- Protects a grease nipple that stands on the outside of a demolition grapple, where concrete scrapes past.
- Nipple: 11 mm across its hexagon, standing 10.5 mm off a flat steel face. The protector is joined to that face for good, centred on the nipple.
- A grease gun's jaws, about 16 mm across, must go on straight.
- On the tighter of the two places the steel face ends 30 mm from the nipple's centre, and a rolled sheet begins at about the same distance on another side.
- Two per grapple, 600 a year.

A plain ring round the nipple is enough, provided that it stands higher than the nipple and is thick enough to take a blow. It is 16 mm high, so the nipple sits 5.5 mm below its rim.

The bore is 24 mm, which leaves 4 mm round the gun's jaws. The outside is 40 mm: that gives a wall of 8 mm and keeps 10 mm to the nearest edge for the weld. S355 welds to the steel face without preparation.

It is turned from thick tube, since only facing and two chamfers are left to do. The outer rim has a 2 mm chamfer so that rubble slides over it, and the bore has a 1 mm lead-in for the gun. The foot is left square for a fillet weld round the outside.

The model, in build123d:

```python
"""Nipple cup."""

from build123d import *

LEAD_IN = 1
CUP_D, CUP_BORE, CUP_H = 40, 24, 16


def section(outside, inside=None):
    """Half section of a turned piece from (diameter, z) lists, both rising."""
    inside = inside or [(0, outside[0][1]), (0, outside[-1][1])]
    return Face(Wire.make_polygon([(d / 2, 0, z) for d, z in outside + inside[::-1]]))


def chamfered(d, z0, z1, c0=LEAD_IN, c1=LEAD_IN):
    """A diameter from z0 to z1 with its chamfers; negative ones widen a bore."""
    return [(d - 2 * c0, z0), (d, z0 + abs(c0))][not c0:] + [(d, z1 - abs(c1)), (d - 2 * c1, z1)][: 1 + bool(c1)]


CUP_PROFILE = chamfered(CUP_D, 0, CUP_H, 0, 2), chamfered(CUP_BORE, 0, CUP_H, 0, -LEAD_IN)

with BuildPart() as cup:
    revolve(section(*CUP_PROFILE), Axis.Z)

result = cup.part
```
